Four of these hang the battery tray under a drone's centre frame, at the corners of a rectangle 116 × 102 mm.

With the tray's top face as zero, the washer under the frame is 99 mm up. Tray and frame have holes of 3.4 and 3.2 mm on the post's axis, reachable from the far side. A 77 mm wide battery slides in lengthwise between the posts, and the shell's floor can be holed up to 10 mm for each.

The tray carries a 1.9 kg battery and a rope release. The rope may pull with 49 N in any direction. The tray has to come off for service, and everything gets wet now and then. At 300 aircraft a year that is 1,200 posts.

A straight 6 mm rod, 99 mm long, is enough. Both ends are tapped M3, 12 mm deep, so that screws through frame and tray hold it and the tray comes off with four of them.

Straight down, battery and rope share out to (19 + 49) / 4 = 17 N a post, which is nothing. A sideways pull decides: each post takes 49 / 4 = 12 N and bends between its two clamped ends, with 12.3 × 99 / 2 = 610 N mm at each. The tapped end is the weakest section at 19.9 mm³, which gives about 31 MPa.

That leaves ample margin in 6061-T6. It turns from bar with little to remove, and is anodised black. The ends have 0.3 mm chamfers, and the gap between posts is 110 mm for a 77 mm battery.

CAD program (build123d, mm):

```python
"""Cage post."""

from build123d import *

ARM_Z = 347                                   # middle of the centre frame; this and TRAY_TOP are heights above the ground
PLATE_T, PLATE_GAP = 2, 31
PLATE_OUT = PLATE_GAP / 2 + PLATE_T
M3_WASHER_T = 0.5
POST_D = 6
TRAY_TOP = 230
POST_L = ARM_Z - PLATE_OUT - M3_WASHER_T - TRAY_TOP


def discs(plane, d, *spots):
    with BuildSketch(plane) as sketch:
        with Locations(*(spots or [(0, 0)])):
            Circle(d / 2)
    return sketch.sketch


def level(z):
    return Plane.XY.offset(z)


POST_TAP = 12

with BuildPart() as post:
    extrude(discs(Plane.XY, POST_D), POST_L)
    chamfer(post.edges().filter_by(GeomType.CIRCLE), 0.3)
    extrude(discs(Plane.XY, 3), POST_TAP, mode=Mode.SUBTRACT)
    extrude(discs(level(POST_L), 3), -POST_TAP, mode=Mode.SUBTRACT)

result = post.part
```
